Two horizontal beams, 125 mm above and below centre, carry the 36.5 kN that steam puts on a steriliser's door disc, 440 mm across and 15 mm thick; each beam is a pair of these parts, 25 mm apart, so 1,600 are needed a year. Along the beam from the disc's centre, and outward from its back, a pair holds a 14 mm hook pin at 225 and 23.5 mm, loaded with 18 kN, and a 16 mm lock shaft at 149 and 19.5 mm, and is welded to a hinge tongue whose outer edge runs from 25.5 mm outward at -209 mm to 34.5 mm at -139 mm; its hinge pin is at -234 mm. At mid-span a pair bends with 1.47 kN m; the hinge fork ends at -220 mm, the catch fork begins at 245 mm, and a cover leaves 44 mm behind the disc.

Depth is scarce under the cover, so I use 42.5 of the 44 mm, in 10 mm plate. Two such plates alone would see 1.47e6 / (20 × 42.5² / 6) = 244 MPa at mid-span, more than 304 bears. Welded along the disc they work together with it: counting 100 mm of its width, the section modulus is about 15,300 mm³ and the stress 96 MPa.

Toward the hook the round disc ends first, and the outer plate stands free for about 62 mm. There I reckon with about 140 MPa, the highest in the part, so it keeps its full depth out to the hook pin. The pin presses on 14 × 10 mm with 9 kN, or 64 MPa.

At the hinge end the plate tapers to 29.5 mm, still 3 mm beyond the tongue's edge, which leaves a ledge for the weld. The outline is laser cut from 304, which welds well to a stainless disc. Welding shifts the plates, so the laser cuts the pin and shaft holes 1 mm small, at 13 and 15 mm, and afterwards they are bored in line, since a reamer would only follow the shifted holes, and reamed for the last 0.3 mm to the 14 and 16 mm drawn.

CAD program (OpenSCAD, mm):

```openscad
// Beam cheek. The disc's centre is at x = 301 and its back at y = -24.5; outward is -y.

$fn = 96;

RING_FACE = -8;
CHEEK_T = 10;
DISC_T = 15;
DISC_FACE = RING_FACE - 1.5;
DISC_BACK = DISC_FACE - DISC_T;
HOOK = [526, -48];
SHAFT = [450, -44];
PIN_HOLE = 14;
SHAFT_HOLE = 16;

function xy(c) = [c[0], c[1]];
function unit(v) = v / norm(v);

// Arc of radius r that rounds corner b between a and c, counterclockwise.
function corner_arc(a, b, c, r, steps = 24) =
    let (
        d_in = unit(b - a),
        d_out = unit(c - b),
        turn = acos(d_in * d_out),
        centre = b + unit(d_out - d_in) * r / cos(turn / 2),
        start = atan2(d_in[1], d_in[0]) - 90
    )
    [for (k = [0:steps])
        let (t = start + turn * k / steps)
        centre + r * [cos(t), sin(t)]];

// A convex face from counterclockwise corners [x, y] or [x, y, radius].
module outline(corners) {
    n = len(corners);
    polygon([
        for (i = [0:n - 1])
            let (c = corners[i])
            each len(c) == 3
                ? corner_arc(xy(corners[(i + n - 1) % n]), xy(c),
                             xy(corners[(i + 1) % n]), c[2])
                : [c]
    ]);
}

linear_extrude(height = CHEEK_T)
    difference() {
        outline([
            [97, DISC_BACK],
            [97, -54, 4],
            [170, -67],
            [HOOK[0] + 16, -67, 15],
            [HOOK[0] + 16, -40, 10],
            [HOOK[0] + 8, DISC_BACK, 4]
        ]);
        translate(HOOK) circle(d = PIN_HOLE);
        translate(SHAFT) circle(d = SHAFT_HOLE);
    }
```
